- One of two parallel shafts that raise a robot's load table, half a turn per stroke.
- Datum: the shaft's middle, x along it.
- Sealed bearings, 25 bore × 23 wide, inner faces at x ±118. Only their inner rings may be touched.
- Cams: 22 bore, 25 thick, from x ±146 outward. Both must point the same way.
- Each cam's roller runs with its middle at x ±178.6 and carries up to 3 kN, at mid-stroke with the load off centre.
- Sprocket: 30 bore, from x 38.4 to 66.4. It links the two shafts.
- Gear: 30 bore, from x 74 to 116, on one shaft only. It brings 192 N m.
- Sprocket and gear go on from the +x end.
- 600 a year; spares should fit either place.

Both places take the same shaft. The one without a gear leaves that keyseat empty, so the fitter stocks one spare.

It is turned from 34.925 mm bright bar in 42CrMo4 and steps down toward both ends, so each part slides on to its seat. The full bar diameter ends at x 38.4 and forms the sprocket's shoulder. At the other end it stops 3 mm short of the bearing, where a Ø30 step bears on the inner ring and keeps off the seal.

In bending, the weakest place is the Ø22 cam seat at the start of its keyseat, 30 mm from the roller's middle. There 3 kN gives 90 N m and about 100 MPa. In the bearing, Ø25 sees about 95 MPa.

All four keyseats are milled in line in one set-up. The cams then lie in phase, and the table rises level.

CAD program (CadQuery, mm):

```python
"""Cam shaft. Front and rear are one piece; the front one leaves the gear's keyseat empty.

Here the shaft lies along z, from the same middle: the brief's x is the program's z, and the program's +x is the side that the keyseats face.
"""

import cadquery as cq

SIDES = (-1, 1)
KEYS = {14: (5, 5, 3, 2.3), 19: (6, 6, 3.5, 2.8), 18: (6, 6, 3.5, 2.8), 20: (6, 6, 3.5, 2.8), 22: (6, 6, 3.5, 2.8), 30: (8, 7, 4, 3.3)}  # DIN 6885: b, h, t1, t2
BEARING_X = 118
BEARING_BORE = 25
CAM_X = 146
CAM_T = 25
CAM_BORE = 22
CHAIN_X = 42
SPROCKET_T = 7.2
SEAT_D = 30
GEAR_X = 74
SEAL_ROOM = 3  # the shoulders bear on the inner rings only, and the bar's full diameter stands back from the left bearing's seal
CAM_SHAFT = [(CAM_BORE - 0.02, -CAM_X), (BEARING_BORE + 0.01, -BEARING_X), (SEAT_D - 0.02, SEAL_ROOM - BEARING_X), (34.925, CHAIN_X - SPROCKET_T / 2),
             (SEAT_D - 0.02, BEARING_X), (BEARING_BORE + 0.01, CAM_X), (CAM_BORE - 0.02, CAM_X + CAM_T)]
CAM_KEYS = [(CAM_BORE, s * (CAM_X + CAM_T / 2), 20) for s in SIDES]
SPROCKET_KEY = (SEAT_D, CHAIN_X + 11, 25)
GEAR_KEY = (SEAT_D, GEAR_X + 21, 40)


def stepped(steps, start=0.0, lead=0.5):
    """Outline points of a stepped shaft from (diameter, z where it ends); each outer corner has a lead-in."""
    points = []
    for k, (diameter, end) in enumerate(steps):
        r, before, after = diameter / 2, steps[k - 1][0] if k else 0, steps[k + 1][0] if k + 1 < len(steps) else 0
        points += [(r - lead, start), (r, start + lead)] if diameter > before else [(r, start)]
        points += [(r, end - lead), (r - lead, end)] if diameter > after else [(r, end)]
        start = end
    return points


def shaft_body(steps, start=0.0, lead=0.5):
    points = stepped(steps, start, lead) + [(0, steps[-1][1]), (0, start)]
    return cq.Workplane("XZ").polyline(points).close().revolve(360, (0, 0), (0, 1))


def key_place(shaft, middle):
    """The floor of a shaft's keyseat to DIN 6885, toward +x."""
    return cq.Plane(origin=(shaft / 2 - KEYS[shaft][2], 0, middle), xDir=(0, 0, 1), normal=(1, 0, 0))


def keyseat(shaft, middle, length):
    return cq.Workplane(key_place(shaft, middle)).slot2D(length, KEYS[shaft][0]).extrude(10)


result = shaft_body(CAM_SHAFT, -CAM_X - CAM_T)
for key in (*CAM_KEYS, SPROCKET_KEY, GEAR_KEY):
    result = result.cut(keyseat(*key))
```
